The cover closes the rear of a servo motor, over a circuit board whose battery is changed every few years on the machine. The datum is the joint plane on the motor's axis.

- The housing offers a bore of 106, 7 deep, with its mouth widened by 0.7 per side. Its outside is 113 across.
- Four M4 threads, 10.5 deep, lie on a 114 circle, 53° above and below the horizontal, in ribs of 4.2 mm radius.
- The battery stands 3.1 mm out of the joint plane, within 23 mm of the axis, and must not be touched.
- Sealed to IP65, and again after each opening.
- It must come loose with a screwdriver, even when paint has stuck it.
- It carries no load but handling.
- 6,000 a year.

A cover opened in the field should not depend on a flat gasket, so it seals on a spigot. The spigot is 6 mm long and carries a 100 x 2 O-ring, stretched 3% and squeezed 22% in the bore.

At 6,000 a year a pressure die in A380 pays. Only the joint face and spigot are turned, and four holes are drilled. The face is 2.5 mm thick over most of its area. It is domed outward so that its inside lies 5.2 mm beyond the joint, which leaves 2.1 mm over the battery.

The rim is 3.5 mm thick, so an M4 x 12 screw reaches 8.5 mm into its thread. Four lugs follow the housing's ribs. Twenty small ribs brace the cone between rim and face; they are left out where the screws' heads sit.

Two notches in the joint face, 9 mm wide and 1.2 high, take the screwdriver. They go in only 1.7 mm, so the blade stays clear of the O-ring.

The model, in CadQuery:

```python
"""Rear cover."""

import math
import cadquery as cq

MARK_DEPTH = 0.3
STOCK = 0.6
GROOVE_DEPTH = 1.55
GROOVE_W = 2.7
GROOVE_AT = 1.8
SPIGOT_PLAY = 0.05
REAR_R = (57.5, 56.5)  # the housing's outside radius, further forward and at the cover
COVER_CIRCLE, COVER_ANGLE = 114, 53
RIB_R, RIB_FOOT = (7, 4.2), (11.5, 9.5)  # the housing's four screw ribs, at their front end and at the cover
COVER_BORE = 106
COVER_RIM, COVER_H, COVER_WALL = 3.5, 8, 2.5
COVER_CONE_R, COVER_FACE_R, COVER_FIELD_R = 54, 48, 44
COVER_RIBS, COVER_RIB_T = 24, 1.6
COVER_EYE_D, COVER_SPOT_D, COVER_SPOT_CIRCLE = 20, 14, 62
COVER_SPIGOT_L, COVER_SPIGOT_BORE = 6, 98
COVER_PRY, COVER_PRY_ANGLES = (1.7, 9, 1.2), (248, 292)  # depth, width and height of two notches underneath, to prise it off
CLEARANCE = {3: 3.4, 4: 4.5, 5: 5.5}


def polar(radius, degrees):
    return radius * math.cos(math.radians(degrees)), radius * math.sin(math.radians(degrees))


def four(x, y):
    """A point and its three mirror images."""
    return [(x, y), (-x, y), (-x, -y), (x, -y)]


COVER_SCREWS = four(*polar(COVER_CIRCLE / 2, COVER_ANGLE))


def section(*points):
    """Half of a round piece's section, through (radius, z) or (radius, z, corner radius)."""
    corners = [p[:2] for p in points]
    flat = cq.Sketch().polygon(corners + corners[:1])
    for p in points:
        if len(p) > 2:
            flat = flat.vertices(cq.selectors.NearestToPointSelector((p[0], p[1], 0))).fillet(p[2]).reset()
    return cq.Workplane("XZ").placeSketch(flat)


def turn(profile):
    """The round piece with this half section."""
    return profile.revolve(360, (0, 0, 0), (0, 1, 0))


def cone(bottom, top, height):
    """A cone that hangs down from z = 0."""
    return cq.Solid.makeCone(bottom, top, height, cq.Vector(0, 0, -height))


def screw_rib(z, radius, foot):
    """Section of a screw rib on the +x side of the round housing: a round back with two sloping flanks."""
    centre, root = COVER_CIRCLE / 2, REAR_R[1] - 2.2
    reach = math.hypot(centre - root, foot)
    touch = math.degrees(math.atan2(foot, root - centre) - math.acos(radius / reach))
    u, v = polar(radius, touch)
    return (
        cq.Workplane("XY", origin=(0, 0, z))
        .moveTo(centre + u, v)
        .lineTo(root, foot)
        .lineTo(root, -foot)
        .lineTo(centre + u, -v)
        .threePointArc((centre + radius, 0), (centre + u, v))
        .close()
        .val()
    )


COVER_ANGLES = (COVER_ANGLE, 180 - COVER_ANGLE, 180 + COVER_ANGLE, -COVER_ANGLE)


def spigot_cut(diameter, length, bore):
    """What the lathe takes off round a spigot that stands on z = 0: the joint face, the O-ring's groove and a lead-in."""
    r = (diameter - SPIGOT_PLAY) / 2
    groove = diameter / 2 - GROOVE_DEPTH
    return turn(section(
        (100, 0), (r, 0), (r, GROOVE_AT), (groove, GROOVE_AT), (groove, GROOVE_AT + GROOVE_W), (r, GROOVE_AT + GROOVE_W),
        (r, length - 0.5), (r - 0.5, length), (bore / 2 - 2, length), (bore / 2 - 2, length + 2), (100, length + 2),
    ))


def cover_casting():
    """The rear cover as it leaves the die."""
    spigot, bore = COVER_BORE / 2 + STOCK, COVER_SPIGOT_BORE / 2
    top, inside = COVER_SPIGOT_L + STOCK, COVER_WALL - COVER_H + MARK_DEPTH
    casting = turn(section(
        (0, top), (spigot - 0.2, top), (spigot + 0.1, STOCK, 0.8), (REAR_R[1], STOCK),
        (REAR_R[1] - 0.2, -COVER_RIM), (COVER_CONE_R, -COVER_RIM), (COVER_FACE_R - 0.5, -COVER_H, 1),
        (COVER_FIELD_R + 0.3, -COVER_H), (COVER_FIELD_R, -COVER_H + MARK_DEPTH), (0, -COVER_H + MARK_DEPTH),
    ))

    rib = cq.Workplane(obj=cq.Solid.makeLoft([
        screw_rib(STOCK, RIB_R[1], RIB_FOOT[1]),
        screw_rib(-COVER_RIM, RIB_R[1] - 0.2, RIB_FOOT[1]),
    ]))
    for angle in COVER_ANGLES:
        casting = casting.union(rib.rotate((0, 0, 0), (0, 0, 1), angle))

    # small ribs round the cone, left out under the screws' heads
    gusset = (
        cq.Workplane("XZ")
        .polyline([
            (COVER_FACE_R - 2, -COVER_RIM + 0.5), (REAR_R[1] - 0.6, -COVER_RIM + 0.5), (REAR_R[1] - 0.7, -COVER_RIM - 0.3),
            (COVER_FACE_R + 0.4, -COVER_H + 0.3), (COVER_FACE_R - 2, -COVER_H + 0.3),
        ])
        .close()
        .extrude(COVER_RIB_T / 2, both=True)
    )
    for k in range(COVER_RIBS):
        angle = (k + 0.5) * 360 / COVER_RIBS
        if all(abs((angle - a + 180) % 360 - 180) > 5 for a in COVER_ANGLES):
            casting = casting.union(gusset.rotate((0, 0, 0), (0, 0, 1), angle))

    for x, y in COVER_SCREWS:
        casting = casting.cut(cq.Workplane(obj=cone(4.6, 4.3, 5)).translate((x, y, -COVER_RIM)))

    # the two notches in the cover's joint face, which take a screwdriver's blade
    depth, width, height = COVER_PRY
    notch = cq.Workplane("XY").box(2 * depth, width, 2 * height).translate((REAR_R[1], 0, 0))
    for angle in COVER_PRY_ANGLES:
        casting = casting.cut(notch.rotate((0, 0, 0), (0, 0, 1), angle))

    # the eye in the middle of the face, and six round spots about it
    eye = cq.Workplane(obj=cone(COVER_EYE_D / 2 + 0.5, COVER_EYE_D / 2, 1))
    casting = casting.cut(eye.translate((0, 0, -COVER_H + MARK_DEPTH + 0.5)))
    spot = cq.Workplane(obj=cone(COVER_SPOT_D / 2 + 0.5, COVER_SPOT_D / 2, 1))
    for k in range(6):
        x, y = polar(COVER_SPOT_CIRCLE / 2, k * 60)
        casting = casting.cut(spot.translate((x, y, -COVER_H + 2 * MARK_DEPTH)))

    return casting.cut(turn(section(
        (0, top + 1), (bore + 0.5, top + 1), (bore, -2.5, 2), (bore - 3.5, inside, 2), (0, inside),
    )))


screw_holes = cq.Workplane("XY").pushPoints(COVER_SCREWS).circle(CLEARANCE[4] / 2).extrude(-(COVER_RIM + 0.5))

result = (
    cover_casting()
    .cut(spigot_cut(COVER_BORE, COVER_SPIGOT_L, COVER_SPIGOT_BORE))
    .cut(screw_holes)
)
```
